Where a robot's cables pass down through its turning axis, something has to keep them off the steel. One per robot, 1,000 a year.

Datum is the seat on the frame's deck, a round recess of 94 mm, with the turning axis as centreline. Four M5 threads lie on an 80 mm circle, at 45° to the frame's axes. A steel tube of 58 mm bore hangs from the seat and ends 58 mm below it. Under that end the cables go on through a 69 mm hole in a gear that stands still while the frame, tube and guide turn ±170°.

A rubber grommet for a 50 mm hole is pushed in from above and holds the bundle. Below it, loose cores twist and rub at every turn, for years, without lubrication. They must not touch the tube's end.

The cores rub on this piece at every turn, so it should be slippery, smooth and non-conducting. Acetal is all three, and turns cleanly from rod.

The grommet sets the bore at 50 mm. An outside of 57.7 mm slips into the 58 mm tube and leaves a wall of 3.85 mm. The guide reaches 78 mm below the seat, 20 mm past the tube's end, so the cores never meet that steel edge. There it runs in the gear's 69 mm hole with more than 5 mm all round, and can't touch the standing gear.

A flange of 92 × 6 mm sits in the recess and takes four M5 screws through 5.5 mm holes, drilled on the mill. Both ends of the bore have 1.5 mm chamfers. The lower one matters most, since the twisting bundle leans on it.

The model, in FreeCAD:

```python
"""Cable guide. The turning axis is z, pointing up, and the seat on the deck lies at z = 264 (DECK - 1)."""

import math
import FreeCAD as App
import Part
from FreeCAD import Vector

STOCK = 3
CLEAR = {3: 3.4, 4: 4.5, 5: 5.5, 6: 6.6, 8: 9, 10: 11, 12: 13.5, 16: 18.5}
BOSS_TOP = 100
TURN_LEVEL = 86
FRAME_FOOT = TURN_LEVEL + BOSS_TOP
DECK = 265
GUIDE_BORE = 50
GUIDE_D = 58
GUIDE_CIRCLE = 80
GUIDE_FLANGE = 6


def polar(radius, angle):
    return radius * math.cos(math.radians(angle)), radius * math.sin(math.radians(angle))


def circle(diameter, count, first=0):
    return [polar(diameter / 2, first + 360 * k / count) for k in range(count)]


def spun(profile):
    """A solid of revolution through (radius, z) or (radius, z, chamfer)."""
    points = []
    for before, corner, after in zip(profile[-1:] + profile, profile, profile[1:] + profile[:1]):
        here = Vector(corner[0], 0, corner[1])
        if len(corner) > 2:
            for p in (before, after):
                points.append(here + (Vector(p[0], 0, p[1]) - here).normalize() * corner[2])
        else:
            points.append(here)
    face = Part.Face(Part.makePolygon(points + points[:1]))
    return face.revolve(Vector(0, 0, 0), Vector(0, 0, 1), 360)


def make_cable_guide():
    lead = 1.5
    neck = (GUIDE_D - 0.3) / 2
    rim = (GUIDE_CIRCLE + 12) / 2
    seat = DECK - 1
    top = seat + GUIDE_FLANGE
    body = spun([
        (neck, FRAME_FOOT, lead),
        (neck, seat),
        (rim, seat),
        (rim, top, lead),
        (GUIDE_BORE / 2, top, lead),
        (GUIDE_BORE / 2, FRAME_FOOT, lead),
    ])
    holes = [
        Part.makeCylinder(CLEAR[5] / 2, GUIDE_FLANGE + 2 * STOCK, Vector(x, y, seat - STOCK))
        for x, y in circle(GUIDE_CIRCLE, 4, 45)
    ]
    return body.cut(holes)


result = make_cable_guide()
Part.show(result)
```
